Requirements for the part that closes the valve pocket of a gas spring's filling valve. It backs the valve spring, guides and stops the poppet, and lets gas through. Datum: the ledge in the steel plug where it rests, plus toward the gas chamber.

- Plug: 6.2 H7 bore from 0 to +2.2, narrowing to 5.6 mm below 0.
- A moving rod can strike the plug's end at +2.2 and must not hit this part.
- Spring below 0: 3 mm outside, pushing with 1.4 to 2.2 N.
- Poppet: 1.5 mm tail, reaching +1.2 when shut and +2 when open. Its 2.2 mm shoulder must stop at 0.
- Supply gas at 150 bar can drive the poppet up with 74 N (on its 2.5 mm throat).
- Gas must flow past while the poppet is open.
- No loose fasteners; 10,000 a year.

The load pushes the piece out of its bore, toward the chamber. A press fit alone should hold it, but a sudden charge can put up to 15 x 30.2 = 453 N on the whole disc, so this has to be tested. I turn a disc from brass rod, 6.23 mm across for 0.03 mm of interference, and break its leading edge by 0.2 mm so that it starts squarely. It is 2 mm thick, which leaves it 0.2 mm below the plug's end and out of the rod's reach.

The centre hole is 1.6 mm. It guides the 1.5 mm tail, yet is smaller than the poppet's 2.2 mm shoulder, which stops on the ring between them. At 74 N that ring of 1.8 mm² sees 41 MPa, which brass takes easily.

Gas goes through two 1 mm holes on a 4 mm circle, drilled in a jig. They start 1.5 mm from the axis, at the spring's outer edge, so its end coil hardly covers them. Their outer edges are 2.5 mm from the axis, inside the pocket's 2.8 mm radius, so the ledge doesn't cover them either.

The model, in CadQuery:

```python
"""Valve retainer. Origin: the spring's seat. It is pressed into the plug, and lies under the plug's end"""

import cadquery as cq

PRESS = 0.03
BREAK = 0.2
RETAINER_D = 6.2
RETAINER_T = 2
TAIL_HOLE, VENT_D, VENT_CIRCLE, VENTS = 1.6, 1, 4, 2


result = (
    cq.Workplane("XY")
    .circle((RETAINER_D + PRESS) / 2)
    .extrude(RETAINER_T)
    .faces("<Z")
    .edges()
    .chamfer(BREAK)
    .cut(cq.Workplane("XY").circle(TAIL_HOLE / 2).extrude(RETAINER_T))
    .cut(
        cq.Workplane("XY")
        .polarArray(VENT_CIRCLE / 2, 0, 360, VENTS)
        .circle(VENT_D / 2)
        .extrude(RETAINER_T)
    )
)
```
